- Seals a plastic cover over an arm joint against rain and hosing, IP66.
- Datum: the joint's axis, x along the link.
- Cover: its outline runs through (-54,±20), (-24,±54) and (86,±54) mm, with 5 mm corner radii. Its rim is 3 mm wide.
- Six PA12 lugs on the cover, each round an M4 screw in a 4.5 mm hole, 7 mm across and 1 mm high, stand on the lid below and set the gap. They lie at (-48.5,±17.5), (-21.5,±48.5) and (78,±48.5) mm.
- Lid: flat aluminium, with a window through (-42,±16), (-18,±42) and (66,±42) mm, with 8 mm corner radii.
- Cables turn under the cover, so its middle stays open.
- The cover comes off for service and goes back on the same seal.
- 100 a year.

The lugs hold the gap at 1 mm, so the seal only has to be a little thicker and soft. The screws must be tightened gently, though: a lug has 22.6 mm² of PA12, which yields at about 45 MPa, or 1 kN, and an M4 screw at its usual 2 N m pulls 2.5 kN. At 0.5 N m beyond the torque that runs it in, it pulls about 0.6 kN, and the lug bears 28 MPa. Closed-cell EPDM foam, 1.5 mm thick, is squeezed by a third. That closes it to water without bending a plastic cover, and it springs back when the cover is lifted.

The outer edge follows the cover. Inside, the strip is 3.5 mm wide, slightly more than the rim, so the rim stays on foam if the gasket lies a little askew. At each lug the strip swells to a 7 mm radius round a 7.1 mm hole. About 2 mm of foam then remains on the outside of the lug and 3.4 mm on the inside, and the screw holes lie within the sealed ring. The lugs also locate the gasket during assembly.

A laser cuts it from sheet, so 100 a year need no die.

The model, in CadQuery:

```python
"""Forearm cover gasket."""

import cadquery as cq

SEAL_T = 1.5
PRINTED_LAND = 7
CORNER = 8.5  # corner radius of the gasket's opening
WALL = 3.5
SMALL_TIP = [(-24, 54), (-54, 20), (-54, -20), (-24, -54)]
SMALL_SCREWS = [(u, s * v) for u, v in [(-48.5, 17.5), (-21.5, 48.5), (78, 48.5)] for s in (-1, 1)]
SMALL_COVER = [*SMALL_TIP, (86, -54), (86, 54)]


def room(points, islands, radius, wall=WALL):
    """The opening inside a wall, clear of round islands, with rounded corners."""
    lands = cq.Workplane("XY").pushPoints(islands).circle(radius).extrude(SEAL_T)
    return (
        cq.Workplane("XY")
        .polyline(points)
        .close()
        .offset2D(-wall)
        .extrude(SEAL_T)
        .cut(lands)
        .edges("|Z")
        .fillet(CORNER)
    )


points = SMALL_COVER
screws = SMALL_SCREWS

holes = cq.Workplane("XY").pushPoints(screws).circle((PRINTED_LAND + 0.1) / 2).extrude(SEAL_T)

result = (
    cq.Workplane("XY")
    .polyline(points)
    .close()
    .extrude(SEAL_T)
    .edges("|Z")
    .fillet(5)
    .cut(room(points, screws, 7))
    .cut(holes)
)
```
